Two of these blades make a rotor that turns anticlockwise seen from above, and folds back along its arm when it is packed away. Each blade swings freely on a shoulder screw in the motor's flat top, 5 mm from the shaft; the shoulder is 2.4 mm across and 3.5 mm long, under a head of 3.8 x 1.2 mm. The other blade's screw is 10 mm away. A rotor has to lift 0.37 N at 8,200 rpm with no more than about 3 mN m, and 0.66 N at 11,000 rpm. The body begins 65 mm from the shaft, and when folded another arm passes 5.5 mm above the motor's top. Beginners will hit furniture with it. We use 400,000 a year.

Low torque asks for a long blade, and the body sets the limit. The tip lies 56.5 mm from the pivot, so the rotor is 123 mm across with 3.5 mm to spare.

The blade is injection moulded in nylon 6, which bends on a chair leg where a stiffer plastic would snap. The chord is widest, 15.9 mm, at 21 mm from the pivot. The pitch falls from about 18° at 14 mm to 4° at the tip, as the speed rises outward. Thickness goes from 2.0 to 0.7 mm, with edges of at least 0.5 mm so that they fill.

The hub is 5.8 mm across, clear of its neighbour at 10 mm. It has 0.16 mm of play on the shoulder, across and along, so the spin pulls the blade straight. The screw's head sinks into it, and the blade's highest edge stays about 5.1 mm above the motor's top.

At 11,000 rpm, 0.66 g at 27 mm pulls 24 N: 3 MPa on the shoulder.

The part in CadQuery (millimetres):

```python
"""Anticlockwise propeller blade."""

import cadquery as cq

HUB_D = 5.8
HUB_H = 4.7
BLADE_PLAY = 0.08
BLADE = [(1.5, 2.1, 2.9, -2.1, 2.9, 2.0, 1.5), (5, 3.1, 4.0, -3.0, 2.0, 1.6, 0.9), (9, 5.0, 4.8, -5.8, 0.9, 1.3, 0.6), (14, 6.2, 4.8, -8.1, 0.1, 1.1, 0.5),
         (21, 6.3, 4.0, -9.0, -0.2, 1.0, 0.5), (29, 5.6, 3.1, -8.8, -0.3, 0.9, 0.5), (41, 4.1, 1.9, -7.5, 0, 0.8, 0.5), (50, 3.0, 1.3, -5.3, 0.4, 0.7, 0.5), (56.5, 2.2, 1.0, -2.3, 0.7, 0.7, 0.5)]
CAMBER = 0.04
SHOULDER_D = 2.4
SHOULDER_L = 3.5
BLADE_HEAD_D = 3.8


def blade_middle(row):
    _, ly, lz, ty, tz, *_ = row
    return (ly + ty) / 2, (lz + tz) / 2 + CAMBER * (ly - ty - 4)


def blade_section(row):
    x, ly, lz, ty, tz, thick, edge = row
    my, mz = blade_middle(row)
    return (
        cq.Workplane("YZ", origin=(x, 0, 0))
        .moveTo(ty, tz + edge / 2)
        .threePointArc((my, mz + thick / 2), (ly, lz + edge / 2))
        .lineTo(ly, lz - edge / 2)
        .threePointArc((my, mz - thick / 2), (ty, tz - edge / 2))
        .close()
        .val()
    )


def make_anticlockwise_blade():
    blade = cq.Workplane(obj=cq.Solid.makeLoft([blade_section(row) for row in BLADE]))
    hub = cq.Workplane("XY", origin=(0, 0, BLADE_PLAY)).circle(HUB_D / 2).extrude(HUB_H - BLADE_PLAY)
    return (
        blade.union(hub)
        .copyWorkplane(cq.Workplane("XY", origin=(0, 0, HUB_H)))
        .pushPoints([(0, 0)])
        .cboreHole(SHOULDER_D + 2 * BLADE_PLAY, BLADE_HEAD_D + 0.3, HUB_H - (SHOULDER_L - BLADE_PLAY), depth=HUB_H)
    )


result = make_anticlockwise_blade()
```
